- Tells a mower's controller that its floating shell has hit something, by letting go of a microswitch.
- Datum: the rocking axis, which lies across the mower; x forward, z up, mm.
- Bearings: two open slots, 4.5 wide, at y ±9.6.
- The post passes up through an 11 mm hole in the cover, at z 2.4 to 5.4. Above it, at z 9 to 11, a rubber boot with a 4.2 mm neck grips the post.
- The shell's rib, a vee with 35 degree faces, pushes backward at z 20.9. Its travel is 5 after contact from ahead, 2.7 from the side.
- Switch lever: behind the foot at z −28.9, held in at rest by a surface 2.25 behind the post's axis.
- Rest stop: the foot passes down through a slot 5 wide, at z −25.7 to −22.7. The slot's rear end, 2.3 behind the axis, stops the post upright against the return spring.
- Return spring: 5 outside, 4 inside, pushing backward at z −13.7.
- A few newtons, many thousand knocks. Top outdoors, foot dry.
- 20,000 yearly.

Thousands of small swings in plastic bearings, without grease, call for acetal.

The post is a plain 4.5 mm round, 54 mm long, which fills the boot's neck and puts its back where the lever wants it. Trunnions of 4.3 mm turn freely in the slots and are 24 mm long, so the post cannot twist.

The foot is longer than the top: 28.9 against 20.9 mm. It multiplies the shell's movement by 1.4, so even the 2.7 mm of a side knock moves the foot by 3.7 mm. The switch is released by a knock, so a broken lead reads the same way as a hit.

The top ends in a rounded nose that reaches 3 mm forward. A ball meets either face of the vee alike. A short 3.4 mm peg holds the spring in line.

Shank and trunnions are round and lie on one plane, and nose and peg point along the draw, so a two-part mould needs no slides. The nose's neck is 4.56 mm thick, a hair more than the 4.54 mm ball in front of it. A neck of 4.3 mm would leave an undercut of 0.12 mm all round, which would lock the nose in the mould.

The model, in OpenSCAD:

```openscad
// Rocking post. About its trunnions: the shell's vee pushes the nose, and the foot holds the bump switch shut.

$fn = 96;

ROCKER_Z = 154.65;
ROCKER_TOP = 175.5;
ROCKER_FOOT = 123.5;
ROCKER_T = 4.5;
TRUNNION = [4.5, 24];
ROCKER_NOSE = 3;
RETURN_Z = 141;

r = ROCKER_T / 2;
top = ROCKER_TOP - ROCKER_Z;

module post() {
    translate([0, 0, ROCKER_FOOT - ROCKER_Z])
        cylinder(h = ROCKER_TOP - ROCKER_FOOT, r = r);

    for (x = [0, ROCKER_NOSE])
        translate([x, 0, top])
            sphere(r + 0.02);

    translate([0, 0, top])
        rotate([0, 90, 0])
            cylinder(h = ROCKER_NOSE, r = r + 0.03);  // a hair thicker than the ball, which would else lock in the mould

    rotate([90, 0, 0])
        cylinder(h = TRUNNION[1], r = TRUNNION[0] / 2 - 0.1, center = true);

    translate([0, 0, RETURN_Z - ROCKER_Z])
        rotate([0, 90, 0])
            cylinder(h = 5, r = 1.7);  // holds the return spring
}

post();
```
